A mop ring snaps onto a driven wheel, and the space inside both is under suction. Air must not leak in where they meet.

1. The wheel offers a flat land from 43.75 to 46.35 mm radius. The ring's flat ledge faces it across a gap of 2.2 mm and starts at 43.5 mm radius.
2. Outside the land, the wheel's skirt begins at 47.6 mm radius.
3. Pressure difference: 2.9 kPa.
4. The ring comes off for every wash. The seal stays on the wheel, and may push the ring away with no more than 20 N.
5. It gets wet and dirty.
6. Needed: 120,000 a year.

Low push and a good seal both point to soft foam. I choose a closed-cell EPDM sponge that presses with about 20 kPa when squeezed, seven times the 2.9 kPa it has to hold back. Open cells would let air through and soak up the dirty water.

The ring runs from 43.7 to 46.4 mm radius, so it covers the land and stays clear of the skirt. Its area is π x (46.4² - 43.7²) = 764 mm², and the push is 764 mm² x 20 kPa = 15 N, under the 20 N allowed. A wider ring would raise that in proportion.

At 3 mm thick it is squeezed by 0.8 mm, about a quarter. That leaves some travel for uneven mouldings.

It is cut from adhesive-backed sheet on a steel-rule die. The adhesive holds it on the wheel when the mop ring is pulled off.

CAD program (FreeCAD, mm):

```python
"""Wheel gasket. Foam, squeezed by a quarter between the wheel and the ring's ledge."""

import FreeCAD as App
import Part
from FreeCAD import Vector

FOAM_R = (43.7, 46.4)
FOAM_T = 3

gasket = Part.makeCylinder(FOAM_R[1], FOAM_T).cut(Part.makeCylinder(FOAM_R[0], FOAM_T))

result = gasket
Part.show(result)
```
